- Job: keep a removable mast's pivot shaft down in its open seat, and let go by hand without tools.
- Datum: shaft axis; x forward, z up; depth measured inward from the ear plate's inner face.
- Shaft: journal 25 mm, its end 10 mm from the plate. A retaining ring on it starts 28 mm from the plate.
- Ear plate: hole for an M6 pivot screw at (13, -43) and for a 6 mm catch pin at (4, 23).
- A web closes the ear behind the axis: 35 mm from it at its own height, and 27 mm from 20 mm below it downward. Forward is open.
- Load: 350 N upward from the shaft, when the machine is lifted by its mast and half the cart hangs here.
- Wet mortar and grit; worked with gloves.
- 600 a year.

The shaft stops 10 mm short of the plate, and that sets the thickness. A 9.5 mm plate would miss it; 15.88 mm overlaps the journal by 5.9 mm and still stays 12 mm clear of the retaining ring.

The hook is laser-cut from S235 plate, with its holes drilled, and zinc plated. Its mouth opens to the rear, so it swings forward off the shaft about the low pivot. The bite has a radius of 13.3 mm, 0.8 mm more than the journal: the seat locates the shaft and the hook only stops it rising, so grit doesn't jam it.

The jaw above the shaft is 18.7 mm deep because the 6.2 mm catch hole passes through it, which leaves 12.5 mm of steel. The pivot hole is 6.6 mm.

CAD program (CadQuery, mm):

```python
"""Latch hook. With its catch pin out it swings forward, off the pivot shaft.

Drawn in side view: x is forward, y is up and the thickness runs along z. The shaft's axis is at (-123, 1040), not at the origin.
"""

import cadquery as cq

T_HOOK = 15.88
CLEAR = {3: 3.4, 4: 4.5, 5: 5.5, 6: 6.6, 8: 9, 10: 11, 12: 12.5}
PIVOT_X = -123
PIVOT_Z = 1040
PIVOT_D = 25
EAR_TOP = 1073
NECK_FRONT = -86
LATCH_PIVOT, LATCH_CATCH, LATCH_PLAY, CATCH_HOLE = (-110, 997), (-119, 1063), 0.8, 6.2


def outline(points):
    """A closed sketch through (x, y) corners; a third number rounds that corner."""
    corners = [p[:2] for p in points]
    sketch = cq.Sketch().polygon(corners + corners[:1])
    for x, y, radius in (p for p in points if len(p) > 2):
        sketch = sketch.vertices(cq.selectors.NearestToPointSelector((x, y, 0))).fillet(radius).reset()
    return sketch


throat = PIVOT_D / 2 + LATCH_PLAY
hook = (
    cq.Workplane("XY")
    .placeSketch(outline([(LATCH_PIVOT[0] - 12, LATCH_PIVOT[1] - 12, 10), (LATCH_PIVOT[0] + 16, LATCH_PIVOT[1] - 12, 10), (NECK_FRONT - 4, EAR_TOP - 1, 8), (PIVOT_X - 18, EAR_TOP - 1, 5),
                          (PIVOT_X - 18, PIVOT_Z + throat, 3), (PIVOT_X, PIVOT_Z + throat), (PIVOT_X + 4, PIVOT_Z - throat)]))
    .extrude(T_HOOK)
)
for center, radius in [((PIVOT_X, PIVOT_Z), throat), (LATCH_PIVOT, CLEAR[6] / 2), (LATCH_CATCH, CATCH_HOLE / 2)]:
    hook = hook.cut(cq.Workplane("XY").moveTo(*center).circle(radius).extrude(T_HOOK))

result = hook
```
